A wafer is rinsed and spun dry at 3000 rpm on a table well above its motor. The stem turns the table and brings it suction. Datum: motor axis, z = 0 on the motor's flange.
- Motor shaft: 14 mm in diameter, ends at z 30, with a 5 mm key and a 5 mm hole for vacuum at −90 kPa. Peak torque 1.9 N m.
- Ball bearing, 20 × 32 × 7 mm, at z 173 to 180 in a fixed quill. Below it the quill's bore is 29 mm; a 7 mm hole at z 21 admits a key from the side.
- Table: bore 16 mm, rests at z 202; its hub reaches down to z 182.5, and its M5 set screw presses at z 191. It must lift off for service.
- Neither joint of the suction way may leak, also when air blows the wafer free.
- Rinsing water is close by.
- One per machine: 60 a year.

The stem is a slim hollow shaft, turned from 303, which resists the rinsing water and cuts easily.

Its body is 24 mm thick. That leaves 2.5 mm to the quill all round, and 2.4 mm of wall at the keyway's corners. The key takes 1.9 N m / 7 mm = 270 N, and an M5 set screw, reached through the quill's hole, keeps the stem from creeping up.

The bearing is pressed on from above against a shoulder, with 0.012 mm of interference. It sits close under the table, where the wafer's imbalance acts.

The nose is 15.98 mm, so the table slides off by hand. A flat takes the set screw, whose mark would otherwise jam the bore. The nose's shoulder ends 0.5 mm below the hub, so the table bears only on the stem's end.

A 5 mm hole carries the suction. An O-ring seat at each end of it seals against motor shaft and table.

The part in OpenSCAD (millimetres):

```openscad
// Spinner stem. Here z = 0 lies 670 below the motor's flange, which is at LIFT_Z.

$fn = 96;
eps = 0.01;

TIGHT = 0.012;

PORT_SEAL_BORE = 6;
PORT_SEAL_CORD = 1.5;
PORT_SEAL_DEPTH = 0.8 * PORT_SEAL_CORD;  // Its groove squeezes it by a fifth.

SPIN_SERVO_SHAFT = [14, 30];  // diameter, length
SPIN_SERVO_KEY = 5;
SPIN_SERVO_HOLLOW = 5;  // bore of the shaft
KEYWAY_DEEP = 2.3;
LIFT_Z = 670;
BRACKET_T = 10;
STEM_Z = LIFT_Z + BRACKET_T + 2;
STEM_SCREW_M = 5;
STEM_SCREW_Z = STEM_Z + 9;
QUILL_TOP = 850;
SPIN_BEARING = [20, 32, 7];
SPIN_NOSE = 16;
SPIN_NOSE_Z = [852, 872];
SPIN_FLAT = 7;

lead = 0.5;
seat = [STEM_Z, LIFT_Z + SPIN_SERVO_SHAFT[1]];
low = SPIN_NOSE_Z[0];
top = SPIN_NOSE_Z[1];

// A box between coordinates
module block(xs, ys, zs) {
    translate([xs[0], ys[0], zs[0]])
        cube([xs[1] - xs[0], ys[1] - ys[0], zs[1] - zs[0]]);
}

// A round hole along z
module disc(d, ends) {
    translate([0, 0, ends[0]])
        cylinder(d = d, h = ends[1] - ends[0]);
}

// The stepped stem with its blind bore; its ends, shoulders and mouth have a lead-in.
module lathed() {
    collar = SPIN_BEARING[0] / 2 + 2;
    shoulder = QUILL_TOP - SPIN_BEARING[2];
    journal = (SPIN_BEARING[0] + TIGHT) / 2;
    nose = (SPIN_NOSE - 0.02) / 2;
    bore = SPIN_SERVO_SHAFT[0] / 2;

    rotate_extrude()
        polygon([
            [collar - lead, STEM_Z], [collar, STEM_Z + lead],
            [collar, shoulder - lead], [collar - lead, shoulder],
            [journal, shoulder],
            [journal, low - lead], [journal - lead, low],
            [nose, low],
            [nose, top - lead], [nose - lead, top],
            [0, top], [0, seat[1]],
            [bore, seat[1]],
            [bore, STEM_Z + lead], [bore + lead, STEM_Z]
        ]);
}

// DIN 6885
module keyway() {
    block([-SPIN_SERVO_KEY / 2, SPIN_SERVO_KEY / 2],
          [0, SPIN_SERVO_SHAFT[0] / 2 + KEYWAY_DEEP],
          [seat[0] - eps, seat[1]]);
}

// A counterbore round a passage, for an O-ring between two faces.
module ring_seat(ends) {
    disc(PORT_SEAL_BORE + 2 * PORT_SEAL_CORD, ends);
}

difference() {
    lathed();
    keyway();
    block([SPIN_FLAT, SPIN_NOSE], [-SPIN_NOSE / 2, SPIN_NOSE / 2], [low + 4, top + eps]);
    disc(SPIN_SERVO_HOLLOW, [STEM_Z - eps, top + eps]);
    ring_seat([seat[1] - eps, seat[1] + PORT_SEAL_DEPTH]);
    ring_seat([top - PORT_SEAL_DEPTH, top + eps]);

    // set screw, from +x into the bore
    translate([0, 0, STEM_SCREW_Z])
        rotate([0, 90, 0])
            cylinder(d = STEM_SCREW_M, h = SPIN_BEARING[0] / 2 + 5);
}
```
